This part holds the reducer that swings a robot's flippers. Two per robot, 120 a year. Datum: midway between the wheel axles, x toward the near end wall, z up.

It can join the floor (z -66), a cross beam (face at x 110, top at z -16) and the end wall (x 380). On the gear's side it can also join a 3 mm gusset, which stands across the hull at x 147 to 150, reaches up to z 38 and is welded to floor and side wall. The reducer's axis is at x 214.0, z 9.4. Its face has an 80 mm spigot and takes M8 screws on a 95 mm circle at 45, 90, 225 and 270 degrees, put in from the far side. The face must be square to the flipper shaft at x 303.5, z 0.

A gear on that shaft has a 48 mm hub that reaches into the bracket's plane. The gear's toothed body starts 15 mm from the reducer's face, and the screw heads must stay under it. When the torque limiter slips, the teeth push with 8.3 kN, up or down, at x 244 and 30 mm from the reducer's face.

The tooth force falls between the cross beam and the end wall, so the bracket is an upright plate that spans the 270 mm between them and is welded along the floor too. In its own plane a flat plate is stiff, and it needs no bends. But the teeth push 27 mm outside the plate's middle, so they also twist it, with 8.3 kN x 27 mm = 224 N m. The gusset props it against that, and must not be left out.

It is laser cut from 6 mm S355. The gear limits the thickness: 5.5 mm of plate after facing and an 8 mm screw head make 13.5 of the 15 mm available.

Welding pulls the plate out of true. The 80 mm bore and a 112 mm seat, 0.5 mm deep, are therefore machined afterwards, square to the shaft. The four screw holes are 9 mm.

A 52 mm hole gives the gear's hub 2 mm all round. The top edge rises to z 72 over the reducer and falls away toward both ends. The lower corner at the end wall is cut back 4 mm to clear the bend there.

The part in build123d (millimetres):

```python
"""Worm bracket. A beam from cross member to end wall that carries the worm reducer. The gear's hub stands in it.

Drawn lying flat: y here is the brief's z, and the reducer's side lies on z = 0."""

import math
from build123d import *

WHEELBASE = 607
AXLE_X = WHEELBASE / 2
TUB_X, TUB_LOW, TUB_T = 382, -68, 2
END_X, FLOOR = TUB_X - TUB_T, TUB_LOW + TUB_T
CROSS_X = 100
CROSS_W = 20
CROSS_H = 50
CROSS_TOP = FLOOR + CROSS_H
BRACKET_T, WORM_BRACKET_TOP, GUSSET_X = 6, 72, 150
SPOT_FACE = 0.5  # the reducer's seat is bored and faced after welding, in one set-up with the seats of the shaft's bearing housings
WELD_RELIEF = 4  # corners that clear a bend or a bead
CLEAR = {3: 3.4, 4: 4.5, 5: 5.5, 6: 6.6, 8: 9}  # clearance holes
MODULE = 3
GEAR_TEETH = 40
PINION_TEETH = 20
GEAR_HUB = 48
GEAR_CENTRES, GEAR_LEAN = MODULE * (GEAR_TEETH + PINION_TEETH) / 2, 6  # the pinion stands higher, so that the reducer clears the floor
WORM_X, WORM_Z = AXLE_X - GEAR_CENTRES * math.cos(math.radians(GEAR_LEAN)), GEAR_CENTRES * math.sin(math.radians(GEAR_LEAN))
WORM_FACE = 110
WORM_SPIGOT = 80
WORM_CIRCLE = 95
WORM_SCREWS = (45, 90, 225, 270)
LOW = (Align.CENTER, Align.CENTER, Align.MIN)


def polar(r, degrees):
    return r * math.cos(math.radians(degrees)), r * math.sin(math.radians(degrees))


WORM_HOLES = [polar(WORM_CIRCLE / 2, a) for a in WORM_SCREWS]
ACCESS_HOLES = [(WORM_X + x, WORM_Z + z) for x, z in WORM_HOLES]
WALL_CORNER = [(END_X - WELD_RELIEF, FLOOR), (END_X, FLOOR + WELD_RELIEF)]

near, high, ring = CROSS_X + CROSS_W / 2, WORM_BRACKET_TOP, GEAR_HUB / 2 + 18
with BuildPart() as bracket:
    with BuildSketch():
        Polygon((near, CROSS_TOP), (near, FLOOR), *WALL_CORNER, (END_X, -24), (AXLE_X + ring + 4, -12), (AXLE_X + ring / 2, ring), (WORM_X + 60, ring + 4),
                (WORM_X + 30, high), (WORM_X - 30, high), (GUSSET_X - 8, high - 30), align=None)
        with Locations((AXLE_X, 0)):
            Circle(GEAR_HUB / 2 + 2, mode=Mode.SUBTRACT)
    extrude(amount=BRACKET_T)
    with Locations((WORM_X, WORM_Z)):
        Hole(WORM_SPIGOT / 2)
        Cylinder(WORM_FACE / 2 + 1, SPOT_FACE, align=LOW, mode=Mode.SUBTRACT)
    with Locations(*ACCESS_HOLES):
        Hole(CLEAR[8] / 2)

result = bracket.part
```
